Job: take drive from a rubber-ringed motor wheel by friction and turn a toy robot's rear road wheel. One each side, 40,000 a year.

Datum: the carrier's axis, on its inner face.
- It turns on a kit rivet, shank 7.0 mm, collar 9.2 x 2 mm, in the kit's standard hole: 7.2 mm, recessed 9.4 x 2 at both ends.
- An ABS side plate lies 0.2 mm inboard, and the carrier may lean and rub on it.
- The road wheel's hub lies on the outer face, 6 mm out, held by two such rivets at ±12 mm.
- The drive ring is 40.4 mm across and 5 mm wide, centred about 3 mm out, with its axis 37.95 mm away. It presses with 1.8 N at 0.45 mm of squeeze, 3 N at 0.6 and 5.6 N at 0.85. Pivot play loses about 0.5 mm.

We want 5 to 6 N of pinch, so that the drive pulls but slips if a child blocks the wheel. Each wheel carries up to 2.5 N. Expect dust.

The pinch sets the diameter. For 5.6 N the ring needs 0.85 mm of squeeze, plus 0.5 mm for play: an overlap of 1.35 mm. The radius is then 37.95 + 1.35 − 20.2 = 19.1 mm, so the disc is 38.2 mm across.

Acetal suits a disc that leans on an ABS plate as it turns: it slides well on ABS and needs no grease, which would spoil the friction drive. A straight-pull injection mould forms it, parted at mid-thickness, so the rim slopes 1 degree to each face and the ring meets a faint crown.

Besides the pivot hole there are four kit holes at 12 mm. Two take the road wheel, and either pair will do. The solid areas between them are cored from the inner face by four curved pockets 4 mm deep. The outer 2 mm stays closed there, and a wall of about 1.8 mm backs the driven rim.

CAD program (build123d, mm):

```python
"""Wheel carrier. The origin is on its axis at mid-thickness: the inner face lies at z = -3, the outer face at z = 3."""

from functools import cache
from math import hypot, radians, tan
from build123d import *

PITCH = 12
LAYER = 6  # thickness of a plate
EDGE_R = 0.4
HOLE_D, RECESS_D, RECESS_H = 7.2, 9.4, 2
SMALL_D, SMALL_RECESS_D, SMALL_RECESS_H = 4, 5.2, 0.8
LEAD_IN = 0.25
DRAFT, SHOW_DRAFT = 0.6, 1
CORING_H = 4  # pockets in the hidden faces of thick pieces
DISC_POCKET_R = 15
DISC_POCKET_W = 4.6
DISC_POCKET_ARC = 16
CARRIER_D = 38.2  # overlaps the drive ring by 1.35


def post(d, z0, z1, draft=DRAFT, end_r=0):
    """A round boss or core, d across at z0 and drafted toward z1, where its edge may be rounded."""
    end = d / 2 - abs(z1 - z0) * tan(radians(draft))
    with BuildPart() as part:
        with BuildSketch(Plane.XZ) as section:
            Polygon((0, z0), (d / 2, z0), (end, z1), (0, z1), align=None)
            if end_r:
                fillet(section.vertices().sort_by_distance((end, z1))[0], end_r)
        revolve(axis=Axis.Z)
    return part.part


@cache
def hole(d=HOLE_D, recess_d=RECESS_D, recess_h=RECESS_H, t=LAYER, ends=2):
    """A kit hole through a plate that lies about z = 0, recessed at the top or at both ends."""
    top = [(d / 2, t / 2 - recess_h), (recess_d / 2, t / 2 - recess_h), (recess_d / 2, t / 2 - LEAD_IN), (recess_d / 2 + LEAD_IN, t / 2), (0, t / 2)]
    bottom = [(r, -z) for r, z in reversed(top)] if ends == 2 else [(0, -t / 2), (d / 2, -t / 2)]
    with BuildPart() as part:
        with BuildSketch(Plane.XZ):
            Polygon(*bottom, *top, align=None)
        revolve(axis=Axis.Z)
    return part.part


def small_hole(t=LAYER, ends=2):
    return hole(SMALL_D, SMALL_RECESS_D, SMALL_RECESS_H, t, ends)


def arc_pocket(r, width, arc, at):
    """A drafted pocket with round ends that runs along a circle, in the underside of a disc."""
    narrow = width - 2 * CORING_H * tan(radians(SHOW_DRAFT))
    with BuildPart() as part:
        with BuildSketch(Plane.XZ.rotated((0, 0, at - arc / 2))):
            Polygon((r - width / 2, 0), (r + width / 2, 0), (r + narrow / 2, CORING_H), (r - narrow / 2, CORING_H), align=None)
        revolve(axis=Axis.Z, revolution_arc=arc)
        with PolarLocations(r, 2, at - arc / 2, 2 * arc):
            add(post(width, 0, CORING_H, SHOW_DRAFT))
    return part.part


def disc_pockets(more=0):
    return [arc_pocket(DISC_POCKET_R, DISC_POCKET_W + more, DISC_POCKET_ARC, 45)]


d = CARRIER_D
reach = 1
pockets = disc_pockets()

grid = [(i, j) for i in range(-2, 3) for j in range(-2, 3)]
with BuildPart() as part:
    add(post(d, 0, LAYER / 2, SHOW_DRAFT))
    fillet(part.edges().filter_by(GeomType.CIRCLE).sort_by(Axis.Z)[-1], EDGE_R)
    mirror(about=Plane.XY)
    with Locations(*[(i * PITCH, j * PITCH) for i, j in grid if hypot(i, j) * PITCH + RECESS_D / 2 < d / 2]):
        add(hole(), mode=Mode.SUBTRACT)
    with GridLocations(PITCH, PITCH, 2 * reach, 2 * reach):
        add(small_hole(), mode=Mode.SUBTRACT)
    with Locations((0, 0, -LAYER / 2)), PolarLocations(0, 4):
        add(pockets, mode=Mode.SUBTRACT)

result = part.part
```
